- The one control that an elderly client presses to receive a dose; it must also glow green when a dose is ready.
- Datum: the face of the circuit board behind it, z 0, with z toward the user.
- On the board: a 6 × 6 mm switch on the centre line, its 3.5 mm plunger ending at z 5. It takes 2.5 N, makes at 0.9 mm, travels 1.3 mm in all and springs back. Green lamps stand around it.
- In front: a round hole of 42.6 mm in the housing. Its collar begins at z 5, with a 0.5 mm chamfer, and ends at z 15.5.
- Behind the collar there is room out to a radius of 26 mm.
- It goes in from behind and must not come out to the front.
- Presses may be off-centre and much harder than the switch likes.
- Kitchen use, many presses a day; 3,000 pieces a year.

Light has to come through the face, and the face takes knocks, so I use white polycarbonate, injection moulded as a cap with walls of about 2 mm.

The cap is 42 mm across, 0.3 clear of the hole all round. A flange of 46.6 mm behind the collar keeps it in. The slightly domed face reaches z 17, so its middle still stands 0.3 proud of the collar when fully pressed.

A central pin rests on the plunger at z 5. Around the switch stands a ring that ends at z 1.2. It lands on the board 0.1 mm before the switch's end, so the board takes a hard push. A ring that ended at z 1.4 would land 0.1 mm too late, after the switch's full travel: a hard push on the middle would all go through the switch until pin and face had given that 0.1 mm, at some 80 N. With the ring at 1.2 the switch still makes when the cap is pressed at its edge (about 1.0 mm of travel against 0.9). The outer skirt ends higher, at 2.8, and leaves the cap free to tilt under an off-centre finger.

The shape is fully round and opens along z, so the mould parts under the flange without slides.

CAD program (build123d, mm):

```python
"""Button. Z points to the user; the origin lies on the button's centre line, 168 behind the board's face, so the brief's z 0 is 168 here."""

from build123d import *

SMALL_BLEND = 1
ROOT_BLEND = 0.7
BUTTON_D = 42
BUTTON_FACE = 185
BUTTON_TRAVEL = 1.3
COLLAR_END, BUTTON_BOARD_AT, KEY_H = 173, 168, 5  # collar's rear end and board's face, from the origin, and the switch's height
BUTTON_STOP, BUTTON_SKIRT = BUTTON_BOARD_AT + BUTTON_TRAVEL - 0.1, BUTTON_BOARD_AT + 2.8  # a ring round the switch stops it 0.1 before the switch's end, so the skirt is free to tilt

r, inner = BUTTON_D / 2, BUTTON_D / 2 - 2
with BuildPart() as button:
    with BuildSketch(Plane.XZ) as section:
        with BuildLine():
            Polyline((r - 1.2, BUTTON_FACE - 0.6), (r - 0.2, BUTTON_FACE - 1.4), (r, COLLAR_END), (r + 2.2, COLLAR_END), (r + 2.3, BUTTON_SKIRT), (inner, BUTTON_SKIRT), (inner - 0.2, BUTTON_FACE - 2.6),
                     (6.1, BUTTON_FACE - 2.3), (5.9, BUTTON_STOP), (4.7, BUTTON_STOP), (4.5, BUTTON_FACE - 2.3), (1.5, BUTTON_FACE - 2.2), (1.3, BUTTON_BOARD_AT + KEY_H), (0, BUTTON_BOARD_AT + KEY_H), (0, BUTTON_FACE))  # the pin stands on the switch
            TangentArc((0, BUTTON_FACE), (r - 1.2, BUTTON_FACE - 0.6), tangent=(1, 0))
        make_face()
        corner = lambda *at: section.vertices().sort_by_distance((*at, 0))[0]
        fillet(corner(inner, BUTTON_FACE - 2.6), SMALL_BLEND)
        fillet([corner(r, COLLAR_END), *[corner(x, BUTTON_FACE - 2.3) for x in (6.1, 4.5, 1.5)]], ROOT_BLEND)
    revolve(axis=Axis.Z)

result = button.part
```
